This rail closes the foot of a substation kiosk's end, between the base frame and the wall sheets. Sizes count from the end's outer face, its middle and the top of the base.

- The kiosk is 2100 mm deep. The walls stand 85 mm above the base, flush with the outer face, on edges 30 mm deep.
- Two M8 bolts hold the rail to the base, 450 mm either side of the middle and 20 mm in. They are tightened from inside the kiosk.
- The floor plate starts 40 mm in.
- At both corners the rail meets a front or rear sill of the same height, folded from 3 mm sheet with 6 mm outside radii. At the corner that sill's lower flange reaches 38 mm in from the front or rear face and its upper one 32 mm, and its open end has to be covered.
- Two wall sheets of up to 50 kg each rest on it.
- It must take a 20 J blow and keep out rain to IP23.
- 120 a year.

Wall above, base below and a closed face outside suggest a channel that opens inward. It is cut from 3 mm DC01 and folded on a long brake, then welded into the shell and coated with it.

The section is 85 mm high with 38 mm flanges. The lower flange stops 2 mm short of the floor plate, and the upper one supports the walls' 30 mm edges fully. The open side leaves 79 mm between flanges for a spanner on the two bolts, which pass through 9 mm holes.

The lower flange ends 38 mm before each corner and the upper one 32 mm, because the front and rear sills' flanges lie there. The face carries on alone to the full 2100 mm and covers those sills' open ends, but for 3 mm at top and bottom that the welds have to fill. These two tongues are 73 mm high: they take in only the flat of the face between its bends, so they are cut with the blank and need no fold of their own.

An upper flange as short as the lower one would leave a hole 6 mm square above the root of each tongue, where rain can enter. So the upper flange with its bend runs 6 mm further at each end, and meets the front and rear sills' upper flanges.

The model, in FreeCAD:

```python
"""End sill."""

import FreeCAD as App
import Part
from FreeCAD import Vector

DEPTH = 2100
FACE_Y = DEPTH / 2
FRAME_T = 3
CLEAR = {4: 4.5, 5: 5.5, 6: 6.6, 8: 9, 10: 11, 12: 13.5, 16: 17.5}  # ISO 273 clearance holes
BASE_Z = 115
CHANNEL_H = 75
BASE_TOP = BASE_Z + CHANNEL_H
SILL_BOLT_IN = 20
SILL_BOLT_YS = (-450, 450)
DOOR_Z = 1275
REBATE_H = 2000
SILL_TOP = DOOR_Z - REBATE_H / 2
RAIL_FLANGE = 38
UPPER_STOP = 32  # from the corner to the upper flange, where the front and rear sills' upper flanges end
SILL_H = SILL_TOP - BASE_TOP


def rounded_bar(half, y, depth, z, height, r):
    """A bar along X, with the two long edges of its -Y side rounded."""
    bar = Part.makeBox(2 * half, depth, height, Vector(-half, y, z))
    edges = [e for e in bar.Edges if abs(e.CenterOfMass.y - y) < 1e-6 and e.BoundBox.XLength > half]
    return bar.makeFillet(r, edges)


def make_end_sill():
    """An end wall's rail; its flanges stop short of the long rails, whose ends its face closes."""
    half = FACE_Y - UPPER_STOP
    outer = rounded_bar(half, 0, RAIL_FLANGE, 0, SILL_H, 2 * FRAME_T)
    inner = rounded_bar(half + 1, FRAME_T, RAIL_FLANGE, FRAME_T, SILL_H - 2 * FRAME_T, FRAME_T)
    # The lower flange and its bend stop sooner than the upper ones.
    lower_ends = [
        Part.makeBox(RAIL_FLANGE, RAIL_FLANGE + 2, 2 * FRAME_T + 1, Vector(x, -1, -1))
        for x in (-FACE_Y, FACE_Y - RAIL_FLANGE)
    ]
    channel = outer.cut(inner).cut(lower_ends)

    face = Part.makeBox(2 * FACE_Y, FRAME_T, SILL_H - 4 * FRAME_T, Vector(-FACE_Y, 0, 2 * FRAME_T))
    rail = channel.fuse(face).removeSplitter()

    holes = [
        Part.makeCylinder(CLEAR[8] / 2, FRAME_T + 2, Vector(y, SILL_BOLT_IN, -1))
        for y in SILL_BOLT_YS
    ]
    return rail.cut(holes)


result = make_end_sill()
Part.show(result)
```
